Design the lid of the staple channel in a desktop stapler. All sizes are from the pivot axis, x forward along the channel, z up.

- Channel: 13.3 mm wide inside, walls up to z = 10.3 near the front. The front wall is at x = 125.7 to 126.6, its top also at 10.3. The floor starts at x = 1, z = −5.5 to −4.6.
- Pivot pin: 4 mm.
- Staples: crowns up to z = 3.7; the lid keeps them down.
- Blade: 0.46 mm thick, sliding down inside the front wall, and in need of support behind. It has a 3.5 mm wide slot by which it lifts the lid for loading.
- Latch: a springy finger in each channel wall ends at x = 92, its lower edge at z = 8.65 over a 1.7 mm slit.
- Feed spring: hooks on at x = 120.5, z = 7.2, up to 5 N.
- Return spring: 7.8 mm bore, stands on the lid at x = 93, up to 9 N.

Pressed empty, the arm lands on the lid's nose with up to 300 N. The lid must open well past 90 degrees and stop there. 300,000 a year.

So many small duties suit one bent sheet, with each feature cut from it. I use 0.76 mm DC01 from a progressive die, nickel plated.

It is an inverted channel, 13.1 mm wide, so it drops between the walls with 0.1 mm a side. Its lower edges stay 0.3 mm above the crowns. The front edges stop about 0.8 to 1.15 mm from the front wall and keep the blade from bowing back.

A 3.2 mm lug goes through the blade's slot and rests on the front wall. An empty press therefore passes straight down: 300 N on 3.2 x 0.91 mm is about 103 MPa.

On each side a barb, 4 mm wide, is bent out at 30° and catches 0.6 mm under the finger. It slides in on its sloping face and holds with its end.

A tongue bent down from the top has a 1.4 mm eye for the feed spring, and a 1 mm boss centres the return spring. Above and just behind the pin, a heel on each ear meets the end of the channel's floor at 167.5°.

The model, in CadQuery:

```python
"""Inner cover."""

from math import asin, atan2, cos, degrees, hypot, radians, sin, tan
import cadquery as cq

STAPLE_CROWN = 12.8
STAPLE_LEG = 8
STAPLE_WIRE = 0.45
MAG_T = 0.91
COVER_T = 0.76
LANCE_GAP = 0.9
EAR_R = 5.5
PIN_D = 4
PIN_HOLE = PIN_D + 0.15
OPEN = 167.5  # swing for loading; a hand that pushes further lays the arm's plastic cap on the desk
MAG_IN = STAPLE_CROWN + 0.5
MAG_TOP = 10.3
MAG_NOSE = 126.6
MAG_FLOOR = MAG_T - EAR_R
WALL_X = MAG_NOSE - MAG_T
FLOOR_X0 = 1
SEAT_D = 4
SEAT_H = 1
RAIL_TOP = MAG_FLOOR + 0.3 + STAPLE_LEG - STAPLE_WIRE
HOOK_W = 3.8
HOOK_EYE = 1.4
FEED_Z = 7.2
FEED_X1 = 120.5
COVER_Y, COVER_R, COVER_LOW, COVER_TOP = MAG_IN / 2 - 0.1, 0.6, RAIL_TOP + STAPLE_WIRE + 0.3, MAG_TOP + COVER_T
COVER_X0, HUB_R, SLOPE_X = 16, 3.8, 12
COVER_X1, COVER_TOE = WALL_X - 1.15, WALL_X - 0.8  # its front edges back the blade, and its toes keep the second staple down
LUG_W, LUG_X, SEAT_X = 3.2, MAG_NOSE + 0.3, 93
LATCH_X, LATCH_Z, LATCH_W, LATCH_L, LATCH_RISE = 89, 7.25, 4, 1.5, 30  # lanced barbs, which catch 0.6 under the magazine's fingers


def polar(r, angle):
    return cq.Vector(r * cos(radians(angle)), r * sin(radians(angle)))


def channel(half, top, r, x0, x1, bottom):
    """A block along x with its two upper edges rounded."""
    return (
        cq.Workplane("XY", origin=(x0, 0, bottom))
        .box(x1 - x0, 2 * half, top - bottom, centered=(False, True, False))
        .edges("|X and >Z")
        .fillet(r)
    )


SLOPE = degrees(atan2(COVER_LOW, SLOPE_X) + asin(HUB_R / hypot(SLOPE_X, COVER_LOW)))  # of the lower edge of the cover's ears

t, web, hook_x = COVER_T, COVER_TOP - COVER_T / 2, FEED_X1 + COVER_T / 2
heel_angle, notch_angle = (degrees(asin(FLOOR_X0 / r)) + 270 - OPEN for r in (EAR_R, HUB_R))
heel, notch = polar(EAR_R, heel_angle), polar(HUB_R, notch_angle)  # meets the end of the magazine's floor when open
hub, back = polar(HUB_R, SLOPE - 90), polar(EAR_R, 105)

side = (
    cq.Workplane("XZ")
    .moveTo(notch.x, notch.y)
    .threePointArc((0, -HUB_R), (hub.x, hub.y))
    .lineTo(SLOPE_X, COVER_LOW)
    .lineTo(COVER_TOE, COVER_LOW)
    .lineTo(COVER_X1, MAG_TOP - COVER_R)
    .lineTo(COVER_X1, COVER_TOP)
    .lineTo(COVER_X0, COVER_TOP)
    .lineTo(COVER_X0, MAG_TOP - 1.5 * COVER_R)
    .lineTo(back.x, back.y)
    .threePointArc(polar(EAR_R, (105 + heel_angle) / 2), heel)
    .close()
    .extrude(COVER_Y, both=True)
)
pin_hole = cq.Workplane("XZ").circle(PIN_HOLE / 2).extrude(2 * COVER_Y, both=True)
cover = (
    channel(COVER_Y, COVER_TOP, COVER_R + t, -EAR_R, COVER_TOE, -2 * EAR_R)
    .cut(channel(COVER_Y - t, COVER_TOP - t, COVER_R, -EAR_R - 1, COVER_TOE + 1, -2 * EAR_R - 1))
    .intersect(side)
    .cut(pin_hole)
)

# a barb slides in on its face and holds with its end
bend = cq.Vector(COVER_Y + t / 4, LATCH_Z - 0.75 * t * tan(radians(LATCH_RISE / 2)))
tip = cq.Vector(COVER_Y - t / 2, LATCH_Z) + polar(LATCH_L, 90 - LATCH_RISE)
across = polar(t / 2, 180 - LATCH_RISE)
inner_end, outer_end = tip + across, tip - across
outer_bend = bend + polar(t / 4, 180 - LATCH_RISE)
barb = (
    cq.Workplane("YZ", origin=(LATCH_X, 0, 0))
    .moveTo(COVER_Y - t, LATCH_Z - t)
    .lineTo(COVER_Y - t, bend.y)
    .threePointArc(bend + polar(1.25 * t, 180 - LATCH_RISE / 2), bend + polar(1.25 * t, 180 - LATCH_RISE))
    .lineTo(inner_end.x, inner_end.y)
    .lineTo(outer_end.x, outer_end.y)
    .lineTo(outer_bend.x, outer_bend.y)
    .threePointArc(bend + polar(t / 4, 180 - LATCH_RISE / 2), (COVER_Y, bend.y))
    .lineTo(COVER_Y, LATCH_Z - t)
    .close()
    .extrude(LATCH_W / 2, both=True)
)
barb_windows = cq.Workplane("XY", origin=(LATCH_X, 0, LATCH_Z)).box(
    LATCH_W, 2 * COVER_Y, LATCH_L, centered=(True, True, False)
)
cover = cover.cut(barb_windows).union(barb).union(barb.mirror("XZ"))

# the lug passes through the blade and rests on the front wall
lug = (
    cq.Workplane("XY", origin=(COVER_X1, 0, MAG_TOP))
    .rect(2 * (LUG_X - COVER_X1), LUG_W)
    .extrude(t)
    .edges("|Z")
    .fillet(t / 2)
)
cover = cover.union(lug)

# a window in the web, and its tongue bent down to stand at hook_x
root = hook_x + COVER_R + t / 2
length = web - FEED_Z + HOOK_W / 2 + 0.6 * COVER_R + t + LANCE_GAP
window = (
    cq.Workplane("XY", origin=(root - (length - t) / 2, 0, web))
    .box(length, HOOK_W + 2 * LANCE_GAP, 2 * t)
    .edges("|Z")
    .fillet(0.4)
)
bend = cq.Vector(root, COVER_TOP - t - COVER_R)
tongue = (
    cq.Workplane("XZ")
    .moveTo(root + 1, COVER_TOP)
    .lineTo(root, COVER_TOP)
    .threePointArc(bend + polar(COVER_R + t, 135), (FEED_X1, bend.y))
    .lineTo(FEED_X1, FEED_Z)
    .lineTo(FEED_X1 + t, FEED_Z)
    .lineTo(FEED_X1 + t, bend.y)
    .threePointArc(bend + polar(COVER_R, 135), (root, COVER_TOP - t))
    .lineTo(root + 1, COVER_TOP - t)
    .close()
    .extrude(HOOK_W / 2, both=True)
)
cover = cover.cut(window).union(tongue)

# the tongue ends in an eye for the feed spring's hook
eye = cq.Workplane("YZ", origin=(FEED_X1, 0, FEED_Z))
cover = cover.union(eye.circle(HOOK_W / 2).extrude(t)).cut(eye.circle(HOOK_EYE / 2).extrude(t))

# a raised seat with walls at 45 degrees, hollow behind
seat = cq.Workplane(
    obj=cq.Solid.makeCone(SEAT_D / 2 + SEAT_H, SEAT_D / 2, SEAT_H, pnt=cq.Vector(SEAT_X, 0, COVER_TOP))
)
cover = cover.union(seat).cut(seat.translate((0, 0, -t)))

result = cover
```
